An air cylinder has to rock about an axis just behind its end face, and this part gives it that axis. From the axis and the cylinder's centre line: the end face is 3 mm forward, with M6 threads 12 mm deep on the axis line at 23 mm each side. Within 10 mm of that face, the body may measure up to 65 mm across its corners. Bronze bushes of 12 mm bore, 10 mm long, are centred 43 mm each side, in split eyes whose pinch screws close them by 0.02 mm.

Two flow control blocks, together 30 mm thick, stack on the back, held by M3 screws 7.5 mm each side of centre. The thrust is 523 N, shared by the bushes, and the cylinder rocks 7° twice a minute in room air. 400 pieces a year.

Trunnions and bridge are one piece, so nothing can work loose between them. It is 303 stainless, sawn from 19.05 mm square bar; the ends are turned to 11.92 mm trunnions, which leaves 0.08 mm of play, and still 0.06 mm once the bushes are pinched.

A saddle 66 mm wide is milled 3 mm in front of the axis to take the cylinder's end face. The bridge behind it is 12.5 mm thick.

Two M6 screws sit in counterbores 6.5 mm deep, so their heads lie below the flat back on which the flow controls rest. The counterbores are the weakest section: 262 N on 20 mm is 5.2 N m, over about 170 mm³, or 31 MPa.

The shoulders end 37.8 mm from the centre, 0.2 mm short of the bushes, and so limit side float. Two M3 threads take the block screws.

CAD program (CadQuery, mm):

```python
"""Yoke."""

from math import sqrt
import cadquery as cq

CLEAR = {3: 3.4, 4: 4.5, 5: 5.5, 6: 6.6}  # ISO 273 clearance holes
CYL_REAR = -3
FIX_SQUARE = 32.5
FIX_R = FIX_SQUARE / sqrt(2)
YOKE_Y, YOKE_W, YOKE_CHAMFER = 37.8, 19.05, 3
YOKE_GAP, YOKE_SINK_D, YOKE_SINK = 66, 11, 6.5  # the saddle takes an ISO 21287 body across its corners
YOKE_TOP = YOKE_W / 2
TRUNNION_D, TRUNNION_END, TRUNNION_CHAMFER = 12, 47, 0.5
PIVOT_PLAY = 0.08  # the pinch screws, at 1 N m, close the bushes by 0.02
BLOCK_SCREW_Y = 7.5
SIDES = (-1, 1)

trunnions = (
    cq.Workplane("XZ")
    .circle((TRUNNION_D - PIVOT_PLAY) / 2)
    .extrude(TRUNNION_END, both=True)
    .edges("%CIRCLE")
    .chamfer(TRUNNION_CHAMFER)
)

gap = (
    cq.Workplane("XY", origin=(0, 0, CYL_REAR))
    .rect(YOKE_W, YOKE_GAP)
    .extrude(-YOKE_W)
)

yoke = (
    cq.Workplane("XY")
    .box(YOKE_W, 2 * YOKE_Y, YOKE_W)
    .edges("|Y and >Z")
    .chamfer(YOKE_CHAMFER)
    .union(trunnions)
    .cut(gap)
    .copyWorkplane(cq.Workplane("XY", origin=(0, 0, YOKE_TOP)))
    .pushPoints([(0, s * FIX_R) for s in SIDES])
    .cboreHole(CLEAR[6], YOKE_SINK_D, YOKE_SINK)
    .pushPoints([(0, s * BLOCK_SCREW_Y) for s in SIDES])
    .hole(3)
)

result = yoke
```
